Each end of a robot's levelling rods is an eye with two tapered roller bearings. This part closes the side that faces the pin's boss: it holds the outer bearing ring in place and keeps the grease in.

Datum: the eye's face, 88 mm across.
- Eye bore: 61.96 mm. The outer ring's face lies 3 mm inside it.
- Keep a 55 mm opening for 4 mm from that ring, to clear the cage.
- A shim pack of about 1 mm lies on the eye's face.
- The boss is only 11 mm from the datum, and turns against the eye.
- Seal: 42 x 55 x 7 mm.
- Six M5 screws come through the eye from its far side, on a 74 mm circle.
- Bearing thrust: 6 kN.

The yearly need is 240.

With 11 mm between eye and boss, there is no room for screw heads on this side. So the cover itself is the nut: six M5 threads run through its flange, and the screws come from the far side. The flange is 8 mm thick, 1.6 times the thread's diameter, and each screw carries 1 kN of the thrust. The outer face stands 9 mm from the eye, which leaves 2 mm to the boss.

A spigot of 61.92 mm enters the bore by 3 mm and bears on the ring. Inside, the 55 mm opening runs 4 mm deep for the cage. A rib 1 mm thick, open to 51 mm, then stops the seal, whose 55 mm seat is 7 mm deep, so the seal ends flush.

Every face is round, so the cover is turned from C45, spigot first, and drilled in a jig. The flange matches the eye's 88 mm.

CAD program (build123d, mm):

```python
"""Small seal cover."""

from collections import namedtuple
from math import cos, radians, sin
from build123d import *

def polar(start, length, angle):
    return (start[0] + length * cos(radians(angle)), start[1] + length * sin(radians(angle)))


ORIGIN = (0, 0)
EDGE = 0.5
PLAY = 0.04  # off the shaft of a slip fit
SEAT_GRIP = 0.04
SHIM = 1
PITCH = {3: 0.5, 4: 0.7, 5: 0.8, 6: 1, 8: 1.25, 10: 1.5, 12: 1.75, 16: 2, 20: 2.5, 24: 3}
CLEARANCE = {3: 3.4, 4: 4.5, 5: 5.5, 6: 6.6, 8: 9, 10: 11, 12: 13.5, 16: 17.5, 20: 22}
Pivot = namedtuple("Pivot", "bore od width shoulder opening relief sleeve seal_od seal_w cover_d cover_t spigot pcd screw count thread pitch nut_d nut_face nut_t")
SMALL = Pivot(35, 62, 18, 41, 55, 4, 42, 55, 7, 88, 9, 3, 74, 5, 6, 30, 1.5, 45, 38, 7)  # 32007, KM6


def ring_of(pcd, angles, z=0):
    """Places on a bolt circle."""
    return [Pos(*polar(ORIGIN, pcd / 2, a), z) for a in angles]


def evenly(count, first=0):
    return [first + k * 360 / count for k in range(count)]


def within(frames, places):
    return [frame * place for frame in (frames if isinstance(frames, list) else [frames]) for place in places]


def rod(d, start, end, place=Pos()):
    with BuildPart() as body:
        with Locations(place * Pos(0, 0, (start + end) / 2)):
            Cylinder(d / 2, abs(end - start))
    return body.part


def turned(*profile, edge=EDGE):
    """A body of revolution about Z through (diameter, z) points, its square outer edges chamfered."""
    points = [Vector(d / 2, z) for d, z in profile]
    turn = sum(a.cross(b).Z for a, b in zip(points, points[1:] + points[:1]))
    path = []
    for before, here, after in zip(points[-1:] + points[:-1], points, points[1:] + points[:1]):
        back, on = before - here, after - here
        outer = edge and here.X > 0 and on.cross(back).Z * turn > 0 and abs(back.dot(on)) < 1e-6 and min(back.length, on.length) > 2.5 * edge
        path += [here + back.normalized() * edge, here + on.normalized() * edge] if outer else [here]
    with BuildPart() as body:
        with BuildSketch(Plane.XZ):
            Polygon(*[(p.X, p.Y) for p in path], align=None)
        revolve(axis=Axis.Z)
    return body.part


Holes = namedtuple("Holes", "kind d depth places")
RUN_OUT = 3  # pitches drilled under a blind thread


def clear(size, depth, places):
    return Holes("drill", CLEARANCE[size], depth, places)


def hole_tool(kind, d, depth, lead=4):
    if kind == "spot":
        return turned((0, lead), (d, lead), (d, -depth), (0, -depth - 0.3 * d), edge=0)
    if kind != "blind":
        return rod(d, -depth, lead)
    core, floor = d - PITCH[d], -depth - RUN_OUT * PITCH[d]
    return turned((0, lead), (d, lead), (d, -depth), (core, -depth), (core, floor), (0, floor - 0.3 * core), edge=0)


def drills(holes):
    """What the drills and taps take out."""
    return [hole_tool(*size).moved(place) for *size, places in holes for place in places]


def cover_ring(pivot, z=0):
    """The screws of larger seal covers; this one's are ROD_CAP_SCREWS."""
    return ring_of(pivot.pcd, evenly(pivot.count, 90 / pivot.count), z)


ROD_CAP_SCREWS = ring_of(SMALL.pcd, evenly(SMALL.count))


def drilled(body, holes):
    with BuildPart() as part:
        add(body)
        add(drills(holes), mode=Mode.SUBTRACT)
    return part.part


def seal_cover_holes(p):
    if p is SMALL:
        return [Holes("tap", p.screw, p.cover_t + 1, within(Pos(0, 0, p.cover_t), ROD_CAP_SCREWS))]
    return [clear(p.screw, p.cover_t + 1, cover_ring(p, p.cover_t))]


def cover_spigot(p):
    od = p.od - SEAT_GRIP - PLAY
    return (p.opening, -p.spigot), (od, -p.spigot), (od, SHIM)


p = SMALL

lip, relief, floor = p.seal_od - 4, p.relief - p.spigot, p.cover_t - p.seal_w

result = drilled(turned(*cover_spigot(p), (p.cover_d, SHIM), (p.cover_d, p.cover_t), (p.seal_od, p.cover_t), (p.seal_od, floor), (lip, floor), (lip, relief), (p.opening, relief)),
               seal_cover_holes(p))
```
